- One spacer for three jobs on a driverless truck, always clamped by an M10 screw through it.
- Steering motor: three carry its plate, whose underside is 53 mm above the deck. A gear's teeth turn 17 mm from each screw's axis.
- Steering stops: two hang under the deck. A gearbox housing, from 27 to 67 mm below the deck, runs against them if steering fails, and pushes sideways with up to 5.5 kN.
- Hose clip: one holds its base 53 mm off a bulkhead.
- Each truck takes six; 1,800 a year.

Two of the jobs ask for the same 53 mm, and at that length the stops overlap the gearbox housing by 26 mm. One part therefore does all three.

It is turned from 20 mm bright C45 bar, drilled 11 mm for the M10 screw, chamfered by 0.5 mm and parted off. Near the gear, its 10 mm radius leaves 7 mm to the teeth.

The stops decide the wall and the steel. A push of 5.5 kN, centred 40 mm from the deck, gives 220 N m; over the tube's 713 mm³ that is 308 MPa. This is close to the yield of C45, and the clamped screw inside takes a share. A hit at the steering motor's full torque is therefore still to be tested. Mild steel would bend.

The part in build123d (millimetres):

```python
"""Sleeve. Three carry the steering motor's plate, two stop the gearbox just past full lock, and one holds the hose's clip."""

import math
from build123d import *

AFT = (1, 0, 0)
CLEAR = {3: 3.4, 4: 4.5, 5: 5.5, 6: 6.6, 8: 9, 10: 11, 12: 13, 14: 15}
SLEEVE_D = 20
SLEEVE_L = 53


def eased(points):
    """The corners of an outline as (start, middle, end). A third number rounds a corner, or chamfers it if it is negative."""
    out = []
    for k, p in enumerate(points):
        here, size = Vector(*p[:2]), p[2] if len(p) > 2 else 0
        a, b = ((Vector(*points[i % len(points)][:2]) - here).normalized() for i in (k - 1, k + 1))
        half = math.radians(a.get_angle(b)) / 2
        reach = size / math.tan(half) if size > 0 else -size
        out.append((here + a * reach, here + (a + b).normalized() * size * (1 / math.sin(half) - 1) if size > 0 else None, here + b * reach))
    return out


def chain(points, closed=True):
    """The lines and arcs through these corners."""
    corners, edges = eased(points), []
    for k, (start, middle, end) in enumerate(corners):
        if (end - start).length > 1e-6:
            edges.append(Edge.make_three_point_arc(start, middle, end) if middle is not None else Edge.make_line(start, end))
        following = corners[(k + 1) % len(corners)][0]
        if (closed or k + 1 < len(corners)) and (following - end).length > 1e-6:
            edges.append(Edge.make_line(end, following))
    return edges


def turned(profile, axis=Axis.Z, mode=Mode.ADD):
    """Revolves a profile of (radius, place along the axis)."""
    plane = Plane(axis.position, x_dir=AFT, z_dir=Vector(AFT).cross(axis.direction))
    revolve(plane * Face(Wire(chain(profile))), axis, mode=mode)


def ring(bore, d, low, high, ease=0):
    """The profile of a ring, its edges chamfered by ease."""
    return [(bore / 2, low, -ease), (d / 2, low, -ease), (d / 2, high, -ease), (bore / 2, high, -ease)]


SLEEVE_PROFILE = ring(CLEAR[10], SLEEVE_D, 0, SLEEVE_L, 0.5)

with BuildPart() as sleeve:
    turned(SLEEVE_PROFILE)

result = sleeve.part
```
